When someone pushes a plug or a button on a robot arm's top panel, the panel's front end must not give. This prop carries it on a flat deck, and takes up to 50 N downward. At the prop's place the panel's underside is 69.5 mm above the deck and falls by 5.1° toward the front, where the panel ends 9.4 mm further on. The panel is of 2 mm DC01 steel, painted, and may be welded before that. The deck's edge is 2 mm ahead of that place; beyond it the deck can take an M3 thread, and the key must come from above. A round housing of 26 mm radius stands on the deck, its axis 40 mm ahead and 25 mm to one side. 400 are needed a year, for indoor use.

A narrow strip bent into a C is enough: a foot on the deck, an upright web, and a lap under the panel. It is laser-cut from 2 mm DC01 steel, 10 mm wide. With 50 N on the middle of the lap, the web bends with 50 × 4.5 / 6.7 = 34 MPa, and compression adds 2.5 MPa.

The lap is 9 mm long and bent to the panel's 5.1°, so that it lies flat against it and can be welded along its edges.

Foot and lap both point forward. The screw's hole is 13 mm ahead of the web, so the whole M3 head lies beyond the panel's front edge and a straight key reaches it. The foot ends at 17.5 mm, about 4 mm clear of the round housing. The prop is painted with the panel.

The model, in CadQuery:

```python
"""Panel prop."""

import math
import cadquery as cq

CLEAR = {3: 3.4, 4: 4.5, 5: 5.5, 6: 6.6, 8: 9}
SHEET = 2  # panels and brackets


def polar(r, angle):
    return r * math.cos(math.radians(angle)), r * math.sin(math.radians(angle))


ROOF_SLOPE = 0.09
POSTS_Z = 50
DECK_T = 8
TOP_Z = 141
TOP_BEND_X = 30
TOP_TILT = math.degrees(math.atan(ROOF_SLOPE))
PROP_X = 158
PROP_W = 10
PROP_LAP = 9
PROP_FOOT = 17.5
PROP_SCREW = 13

PROP_H = TOP_Z - SHEET / 2 - ROOF_SLOPE * (PROP_X - TOP_BEND_X) - SHEET / math.cos(math.radians(TOP_TILT)) - POSTS_Z - DECK_T  # to the middle of its lap

t, (run, drop) = SHEET, polar(PROP_LAP, TOP_TILT)
dz, dx = polar(t / 2, TOP_TILT)  # from the middle of the lap to its upper face

# the sheet is bent at an inner radius of one thickness, about these centres
bend_x = 1.5 * t
foot_z = 2 * t
lap_z = PROP_H - 1.5 * t * math.tan(math.radians((90 + TOP_TILT) / 2))

prop = (
    cq.Workplane("XZ", origin=(0, PROP_W / 2, 0))
    .moveTo(PROP_FOOT, 0)
    .lineTo(bend_x, 0)
    .tangentArcPoint((-t / 2, foot_z), relative=False)
    .lineTo(-t / 2, lap_z)
    .tangentArcPoint((bend_x + 4 * dx, lap_z + 4 * dz), relative=False)
    .lineTo(run + dx, PROP_H - drop + dz)
    .lineTo(run - dx, PROP_H - drop - dz)
    .lineTo(bend_x + 2 * dx, lap_z + 2 * dz)
    .tangentArcPoint((t / 2, lap_z), relative=False)
    .lineTo(t / 2, foot_z)
    .tangentArcPoint((bend_x, t), relative=False)
    .lineTo(PROP_FOOT, t)
    .close()
    .extrude(PROP_W)
)
prop = prop.cut(cq.Workplane("XY").center(PROP_SCREW, 0).circle(CLEAR[3] / 2).extrude(t))

result = prop
```
